Design the side of a small robot car; one shape serves left and right, 6,000 a year. Datum: the wheel axle, y rearward, z up, in mm.

Inside it carries a gear motor (7 mm boss at the datum, M3 threads at y ±8.5) and two brackets with M4 threads at ±5 in y and z round (-55, 0) and (-25, 0). Outside, a leg's M4 pivot screw is turned into the plate at (-67.5, 0); a jammed leg pulls it with up to 45 N, 21 mm out from the face. A lamp, 24 wide, lies along the line from (29, 51) to (57.6, 5.2) and takes M4 screws at (38.0, 22.4) and (50.7, 30.4).

The floor lies 32 below the axle. The nose dips by up to 8.4 degrees and must then clear it by 5. Tipped back, the tail must reach the floor between 8 and 15 degrees nose up. Leave six free M4 clearance holes behind the axle for other builds. Indoor use.

Everything attaches to one plane, so a flat 2 mm blank of 6061-T6 does the job. At 6,000 a year it is stamped, with threads tapped in the die, then tumbled and painted.

The front arm is 26 mm high and ends in a 13 mm radius round y = -76.5. Dipped by 8.4 degrees it clears the floor by 32 - 11.2 - 13 = 7.8 mm. The jammed leg puts 45 N x 21 mm = 0.95 N m into the arm. At the nearest pair of bracket holes 17.4 mm of width remain, so the stress is about 82 MPa, well under yield. The pivot's thread is only 2 mm deep, so I want it tested.

Behind the axle the plate rises to z = 36 round the lamp's screws. Its lower corner drops to a rounded skid, which touches at just under 12 degrees. Of the nine spare 4.3 mm holes, the lamp partly covers one; eight are free. The nose also has an 8 mm bore and three spare threads.

The model, in CadQuery:

```python
"""Side plate, drawn flat: x is the brief's y (rearward), y is its z (up), and z is the thickness."""

import cadquery as cq

PITCH = 10
SHEET = 2
M4, M4_CLEAR = 4, 4.3
M3_CLEAR = 3.4
SIDES = (1, -1)  # to either side of a middle
ARM_R, NOSE_Y, NOSE_BORE, NOSE_RING = 13, -76.5, 8, 9
TAIL_Y, SKID_Z, SKID_R = 57, -24, 6
SIDE_OUTLINE = [(20, -ARM_R, 10), (TAIL_Y, SKID_Z, SKID_R), (TAIL_Y, 36, 5), (16, 36, 5), (-7, ARM_R, 2)]  # corners (y, z, radius), from under the arm round by the tail
SPARE_HOLES = [(20, -5), (30, -5), (20, 5), (30, 5), (40, 5), (20, 15), (30, 15), (20, 25), (30, 25)]  # for other builds
BRACKET_Y = (-55, -25)  # the brackets' middles
MOTOR_BOSS = 7
MOTOR_HOLES = 17
LIGHT_AT, LIGHT_LEAN = (29, 51), 32
LIGHT_SCREWS = [(x * 7.5, -29) for x in SIDES]
NOSE_HOLES = [(NOSE_Y + y * NOSE_RING, z * NOSE_RING) for y, z in ((1, 0), (0, 1), (-1, 0), (0, -1))]
BRACKET_HOLES = [(at + y * PITCH / 2, z * PITCH / 2) for at in BRACKET_Y for y in SIDES for z in SIDES]
MOTOR_SCREWS = [(y * MOTOR_HOLES / 2, 0) for y in SIDES]

# the outline, with a round nose
plate = (
    cq.Workplane("XY")
    .moveTo(NOSE_Y, -ARM_R)
    .polyline([(y, z) for y, z, r in SIDE_OUTLINE], includeCurrent=True)
    .lineTo(NOSE_Y, ARM_R)
    .threePointArc((NOSE_Y - ARM_R, 0), (NOSE_Y, -ARM_R))
    .close()
    .extrude(SHEET)
)

# a radius of its own at each corner
for y, z, r in SIDE_OUTLINE:
    plate = plate.edges("|Z").edges(cq.selectors.NearestToPointSelector((y, z, SHEET / 2))).fillet(r)

result = (
    plate.faces(">Z")
    .workplane(origin=(0, 0, SHEET))
    .pushPoints([(NOSE_Y, 0)])
    .hole(NOSE_BORE)
    .pushPoints(NOSE_HOLES)
    .hole(M4)
    .pushPoints([(0, 0)])
    .hole(MOTOR_BOSS + 0.3)
    .pushPoints(MOTOR_SCREWS)
    .hole(M3_CLEAR)
    .pushPoints(BRACKET_HOLES + SPARE_HOLES)
    .hole(M4_CLEAR)
    .transformed(offset=(*LIGHT_AT, 0), rotate=(0, 0, LIGHT_LEAN))
    .pushPoints(LIGHT_SCREWS)
    .hole(M4_CLEAR)
)
```
